A shaft coupling turns at up to 300 rpm where a technician can reach it. Design a guard that keeps fingers off and lifts away upwards, with shaft and coupling left in place.

Measured from the housing face that the guard is fixed to, and from the shaft's axis:
- the coupling runs from 1 to 83 mm; its screw heads turn in a circle of 41.2 mm diameter;
- beyond it a 20 mm shaft carries on;
- the housing face is 70 wide and reaches 33 above and below the axis, with M5 threads 24.75 above the axis and 24.75 to either side;
- fixed steelwork lies 43 mm below the axis at the left coupling; at the right one it lies 43 mm below for the first 22 mm from the housing face, and 53 mm below beyond that.

The guard may be knocked by hand but carries no machine load. Expect overspray and wiping with cleaner. 80 a year.

At 80 a year a mould wouldn't pay, and a folded metal guard would need an arch, an end wall and a flange joined together. Printed in PA12 powder it is one piece, without tooling or supports.

It is an arch open at the bottom, so it drops over the coupling from above. The inside radius is 22, which clears the turning screw heads by 1.4 mm. The cavity is 85 deep, 2 mm past the coupling, and the walls are 3 mm thick. The end wall has a slot of 12 mm radius, 2 mm clear of the shaft and open downwards too. Under the shaft that leaves an opening 24 wide, 30 high at the left coupling and 40 at the right, with the coupling turning 5 mm behind the wall's outer face, so at both couplings a finger can reach in from the end. The guard can't close it and still lift off over the shaft. So the frame's designer is asked for a 3 mm steel angle at each coupling: 50 wide, screwed to the steelwork 1 mm beyond the end wall and as high as the axis, which makes it 43 high at the left and 53 at the right, with a notch of 12 mm radius for the shaft. Its foot points away from the guard and takes an M5 screw on either side of the shaft. The guard then still lifts off alone. Until both angles are in place the openings remain, and the machine mustn't run.

The left guard's skirts reach 40 below the axis. That is 3 mm above the steelwork, so fingers don't get in from underneath. At the right coupling the same skirts would leave 13 mm, which a finger can pass. So from 25 mm off the housing face to the far end, the right guard's skirts and end wall reach 50 below the axis, which leaves 3 mm there too. At the left coupling they would strike the steelwork, so there are two guards, and printing needs no tooling for either. The program builds the right one, and with SIDE = -1 the left one. A 6 mm flange takes two M5 screws, both above the axis where a key reaches them.

CAD program (build123d, mm):

```python
"""Coupling guard. Drops over a coupling and is screwed to the housing face, on z = 0; y points up from the shaft's axis"""

import math
from build123d import *

CLEAR = {3: 3.4, 4: 4.5, 5: 5.5, 6: 6.6, 8: 9, 10: 11}
MODULE_W = 64
CROSS_D = 20
CROSS_GAP = 40
COUPLING_D = 40
COUPLING_HUB = 21
COUPLING_L = CROSS_GAP + 2 * COUPLING_HUB
GUARD_WALL, GUARD_GAP, COUPLING_GUARD_L, GUARD_SKIRT, GUARD_FLANGE = 3, 2, COUPLING_L + 6, 40, 6
SIDE = 1  # the right coupling's guard; -1 builds the left one's
LOW_START, LOW_SKIRT = 25, {-1: GUARD_SKIRT, 1: 50}[SIDE]  # from here on the right guard reaches lower, as the steelwork lies lower
SERVO = {100: (40, 30, 46, 4, 8, 25), 200: (60, 50, 70, 5, 14, 30), 400: (60, 50, 70, 5, 14, 30), 750: (80, 70, 90, 6, 19, 35)}
RIGHT = (1, 0, 0)
BACK = (0, 1, 0)
UP = (0, 0, 1)
DOWN = (0, 0, -1)
ADD, CUT = Mode.ADD, Mode.SUBTRACT
ON_BASE = (Align.CENTER, Align.CENTER, Align.MIN)


def at(origin=(0, 0, 0), z=UP, x=None):
    """A place: its origin, and where its z and x axes point."""
    return Plane(origin, x_dir=x or (BACK if abs(z[0]) > 0.99 else RIGHT), z_dir=z).location


def level(points, z=0):
    return [(x, y, z) for x, y in points]


def ring_of(diameter, count=4, start=45):
    turns = [math.radians(start + 360 * k / count) for k in range(count)]
    return [(diameter / 2 * math.cos(t), diameter / 2 * math.sin(t)) for t in turns]


def block(x0, x1, y0, y1, z0, z1, mode=ADD):
    with Locations((x0, y0, z0)):
        Box(x1 - x0, y1 - y0, z1 - z0, align=Align.MIN, mode=mode)


def rod(d, length, points=((0, 0, 0),), way=UP, mode=ADD):
    with Locations(*(at(p, way) for p in points)):
        Cylinder(d / 2, length, align=ON_BASE, mode=mode)


def drill(d, depth, points, way=DOWN):
    rod(d, depth, points, way, CUT)


def outline(points, radius=0, plane=Plane.XY):
    with BuildSketch(plane) as shape:
        with BuildLine():
            Polyline(*points, close=True)
        make_face()
        if radius:
            fillet(shape.vertices(), radius)
    return shape.sketch


def flat(x0, x1, y0, y1, thickness, radius=2):
    """A plate on z = 0."""
    extrude(outline([(x0, y0), (x1, y0), (x1, y1), (x0, y1)], radius), thickness, dir=UP)


GUARD_HOLES = ring_of(SERVO[400][2])[:2]

def arch(radius, z0, z1, mode=ADD, skirt=GUARD_SKIRT):
    rod(2 * radius, z1 - z0, [(0, 0, z0)], mode=mode)
    block(-radius, radius, -skirt, 0, z0, z1, mode)

inside, half = COUPLING_D / 2 + GUARD_GAP, MODULE_W / 2 - 1
with BuildPart() as guard:
    flat(-half, half, -GUARD_SKIRT, half, GUARD_FLANGE)
    arch(inside + GUARD_WALL, 0, COUPLING_GUARD_L)
    block(-inside - GUARD_WALL, inside + GUARD_WALL, -LOW_SKIRT, 0, LOW_START, COUPLING_GUARD_L)
    arch(inside, 0, COUPLING_GUARD_L - GUARD_WALL, CUT, LOW_SKIRT)
    arch(CROSS_D / 2 + GUARD_GAP, 0, COUPLING_GUARD_L, CUT, LOW_SKIRT)  # open under the shaft until the frame has its steel angle
    drill(CLEAR[5], GUARD_FLANGE, level(GUARD_HOLES, GUARD_FLANGE))

result = guard.part
```
